A motor shaft points straight down into a gear room, with a pinion on it that must not drop off. Design the piece that holds the pinion up.

The shaft is 35 mm in diameter, with an M12 thread in its end. The pinion slides on with a key, and its keyway reaches 20.8 from the axis. Its 35 bore ends 0.5 mm beyond the shaft's end, at a shoulder. From there a 44 counterbore runs on for 41.5 mm. An M12 × 25 cap screw, head 18 across, goes up the middle and is secured with thread-locking compound, so a light clamp is enough.

The teeth are straight and give no thrust. The pinion weighs about 1.5 kg. The room is greased. One per robot, 150 robots a year.

With no thrust from the teeth, this is a plain disc that bridges from the screw's head to the pinion's shoulder. It is turned from C45 bar, parted off and blackened.

It is 42 across. That leaves 1 mm all round in the counterbore and, between the chamfers, about 2.5 mm of bearing on the shoulder. The hole is 13.5, the usual clearance for M12.

It is 5 thick, so the screw still has 19.5 of thread in the shaft. The 0.5 gap over the shaft's end makes sure that the washer clamps the pinion and not the shaft. A hard pull on the screw would dish the disc until it touches the shaft, so the screw is to be tightened lightly.

CAD program (build123d, mm):

```python
"""Large end washer."""

import math
from typing import NamedTuple
from build123d import *

class Motor(NamedTuple):
    """An AC servo motor; the shaft points to +z."""
    side: float
    flange_t: float
    length: float
    spigot: float
    bolts: float
    shaft_d: float
    shaft_l: float
    key: float
    end_tap: float
    rotor_d: float
    cap_d: float


BIG = Motor(180, 18, 260, 114.3, 200, 35, 79, 10, 12, 92, 100)
LIP_CONE = 20
CLEARANCE = {3: 3.4, 4: 4.5, 5: 5.5, 6: 6.6, 8: 9, 10: 11, 12: 13.5, 16: 17.5, 20: 22}
DRILL_POINT = 0.3  # height of a 118 degree point, per mm of diameter
HERE = Location()


def outline(corners):
    """A face through (x, y) or (x, y, corner radius)."""
    area = sum(a[0] * b[1] - a[1] * b[0] for a, b in zip(corners, [*corners[1:], corners[0]]))
    corners = corners if area > 0 else corners[::-1]
    points, turns = [Vector(*c[:2]) for c in corners], []
    for k, (p, c) in enumerate(zip(points, corners)):
        back, on = (points[k - 1] - p).normalized(), (points[(k + 1) % len(points)] - p).normalized()
        r, half = (*c, 0)[2], math.radians(back.get_angle(on)) / 2
        turns.append((p + back * r / math.tan(half), p + (back + on).normalized() * (r / math.sin(half) - r), p + on * r / math.tan(half)) if r else (p, p))
    edges = []
    for turn, following in zip(turns, [*turns[1:], turns[0]]):
        edges += [Edge.make_three_point_arc(*turn)] if len(turn) == 3 else []
        edges.append(Edge.make_line(turn[-1], following[0]))
    return Face(Wire(edges))


def spun(corners, place=HERE):
    """A section of (radius, z) or (radius, z, corner radius) about the place's z."""
    return Solid.revolve(outline(corners).rotate(Axis.X, 90), 360, Axis.Z).moved(place)


class Turned(NamedTuple):
    """A turned shape: from start, each (diameter, z) runs up to that z. A bore of 0 is solid."""
    start: float
    outside: list
    inside: list = ()
    chamfer: float = 0.5
    bore_chamfer: float = 0  # if it differs
    cones: dict = {}  # by z: the diameter from which a lead-in for a seal's lip rises

    def contour(self, inner=False):
        """(radius, z) from end to end, with a chamfer on each outer corner."""
        steps, way, size = (self.inside, -1, self.bore_chamfer or self.chamfer) if inner else (self.outside, 1, self.chamfer)
        points, z0 = [], self.start
        for k, (d, z1) in enumerate(steps):
            c0, c1 = (size * (d > 0 and (not 0 <= j < len(steps) or way * (d - steps[j][0]) > 2.2 * size)) for j in (k - 1, k + 1))
            (c0, l0), (c1, l1) = (((d - self.cones[z]) / 2, round((d - self.cones[z]) / 2 / math.tan(math.radians(LIP_CONE)), 1)) if c and not inner and z in self.cones else (c, c) for c, z in ((c0, z0), (c1, z1)))
            points += [(round(r, 4), z) for r, z in ((d / 2 - way * c0, z0), (d / 2, z0 + l0), (d / 2, z1 - l1), (d / 2 - way * c1, z1))]
            z0 = z1
        return list(dict.fromkeys(points)) or [(0, self.start), (0, self.outside[-1][1])]


def revolved(shape):
    """Adds a turned shape to the part."""
    for inner, mode in ((False, Mode.ADD), (True, Mode.SUBTRACT)):
        runs, run = [], []
        for r, z in [*shape.contour(inner), (0, None)]:
            runs, run = (runs, run + [(r, z)]) if r else (runs + [run] * bool(run), [])
        for run in runs:
            revolve(Plane.XZ * outline([(0, run[0][1]), *run, (0, run[-1][1])]), Axis.Z, mode=mode)


class Drilled(NamedTuple):
    """A hole. pitch: tapped to its depth; sink: a counterbore (diameter, depth); on: drilled so much further, as a passage."""
    at: Location
    d: float
    depth: float
    pitch: float = 0
    sink: tuple = ()
    reamed: bool = False
    on: float = 0

    @property
    def drill(self):
        """The drill's diameter, and the depth of its full diameter."""
        if self.pitch:
            return round(self.d - self.pitch + 0.01, 1), self.depth + 2 * self.pitch + self.on
        return (self.d - 0.2, self.depth + 0.5) if self.reamed else (self.d, self.depth)

    def tool(self):
        d, depth = self.drill
        mouth = [(self.sink[0] / 2, 0), (self.sink[0] / 2, -self.sink[1]), (self.d / 2, -self.sink[1])] if self.sink else [(self.d / 2, 0)]
        return spun(list(dict.fromkeys([(0, 0), *mouth, (self.d / 2, -self.depth), (d / 2, -self.depth), (d / 2, -depth), (0, -depth - DRILL_POINT * d)])), self.at)


def machine(features):
    """Cuts faces and seats, then the holes, from the part."""
    for drilled in (False, True):
        if tools := [f.tool() for f in features if isinstance(f, Drilled) == drilled]:
            add(tools, mode=Mode.SUBTRACT)


END_WASHER = 5


def end_washer(motor):
    return Turned(0, [(motor.shaft_d + 7, END_WASHER)], [(CLEARANCE[motor.end_tap], END_WASHER)])


motor = BIG
shape = end_washer(motor)
cuts = ()

with BuildPart() as piece:
    revolved(shape)
    machine(cuts)

result = piece.part
```
